We need an arm that holds a hose beside a robot's wrist. It starts from an upright 60 mm square steel mast. Datum: the mast's centreline (x = 0, forward positive) and its top (y = 0), with depth counted outward from its side face.

- A bought hose clamp is held by two M6 screws, at (56, 68) and (136, 22). Its feet need a flat seat facing outward.
- A steel ring, bore 130 mm, of 12 mm round bar, guides the hose further on. Its axis is parallel to the mast at (306, 55), 74 mm out from the side face.

The hose slides through the ring as the tool turns, and may drag on it with 100 N in any direction. The surroundings are wet and dusty. One per robot, 500 robots a year.

Mast face, clamp seat and ring can all share one plane, so a flat plate does it without a bend: 6 mm S235, laser cut, welded to the mast and powder coated with it.

A triangle with 18 mm corner radii joins a foot on the mast, 60 mm below its top, to the two 6.6 mm screw holes. From the clamp a tongue runs out to the ring.

The ring's bar passes 3 mm out from the mast's face, in the middle of the plate. A slot of 84 × 12.2 mm lets the bar sink into the plate, where it is welded on both faces.

The bar then stands only 3 mm proud of the plate, and the tongue reaches about 20 mm above and below it. A hose pulled toward the plate at more than about 9° rubs on the tongue's edges, and would chafe on them if they stayed as sharp as the laser leaves them. The tongue's outer face is therefore rounded to a radius of 3 mm along both long edges and round the tip, before coating.

The neck of the tongue is 32 mm wide and 152 mm from the ring's centre. A sideways drag of 100 N gives 15.2 N m there, and 15,200 / (32 × 6² / 6) = 79 MPa, a third of the yield stress. Rounding the two edges takes the neck's section modulus from 192 to 182 mm³, and the stress to 15,200 / 182 = 84 MPa, 36% of yield.

The model, in CadQuery:

```python
"""Hose bracket. The mast's centreline is at x = 424 and its top at y = 275; the side at z = 6 lies on the mast, and z = 0 faces outward."""

import math
import cadquery as cq


def polar(r, angle, centre=(0, 0)):
    return centre[0] + r * math.cos(math.radians(angle)), centre[1] + r * math.sin(math.radians(angle))


CLEAR = {3: 3.4, 4: 4.5, 5: 5.5, 6: 6.6, 8: 9, 10: 11, 12: 13.5, 16: 17.5, 24: 26}
MAST_X = 394
MAST = 60
BRACKET_FOOT, HOSE_EYE, HOSE_RISE, HOSE_GUIDE, BRACKET_THICK = (MAST_X + MAST / 2, 215), (520, 320), 60, (730, 330), 6
RING_BAR = 12
CLAMP_SCREW = 46

EYE_SCREWS = [polar(CLAMP_SCREW, HOSE_RISE - 90 + turn, HOSE_EYE) for turn in (0, 180)]
RING_SLOT = [(HOSE_GUIDE[0] + u, HOSE_GUIDE[1]) for u in (-36, 36)]
TONGUE, TONGUE_ROUND = [(*HOSE_EYE, 14), (*RING_SLOT[1], 22)], 3  # the hose rubs on the tongue's outer edges


def make_tongue():
    """The band round the tongue's two circles, with its slot for the ring."""
    (px, py, r), (qx, qy, s) = TONGUE
    along = math.degrees(math.atan2(qy - py, qx - px))
    spread = math.degrees(math.acos((r - s) / math.hypot(qx - px, qy - py)))
    start = polar(r, along - spread, (px, py))
    slot_width = RING_BAR + 0.2
    return (
        cq.Workplane("XY")
        .moveTo(*start)
        .lineTo(*polar(s, along - spread, (qx, qy)))
        .threePointArc(polar(s, along, (qx, qy)), polar(s, along + spread, (qx, qy)))
        .lineTo(*polar(r, along + spread, (px, py)))
        .threePointArc(polar(r, along + 180, (px, py)), start)
        .close()
        .extrude(BRACKET_THICK)
        .faces("<Z")
        .edges()
        .fillet(TONGUE_ROUND)
        .pushPoints([HOSE_GUIDE])
        .slot2D(RING_SLOT[1][0] - RING_SLOT[0][0] + slot_width, slot_width)
        .cutBlind(BRACKET_THICK)
    )


def make_hose_bracket():
    """One plate; its tongue is drawn first, so that only the tongue's outer edges are rounded."""
    plate = (
        cq.Workplane("XY")
        .polyline([BRACKET_FOOT, *EYE_SCREWS])
        .close()
        .offset2D(18)
        .extrude(BRACKET_THICK)
        .pushPoints(EYE_SCREWS)
        .circle(CLEAR[6] / 2)
        .cutBlind(BRACKET_THICK)
    )
    return make_tongue().union(plate)


result = make_hose_bracket()
```
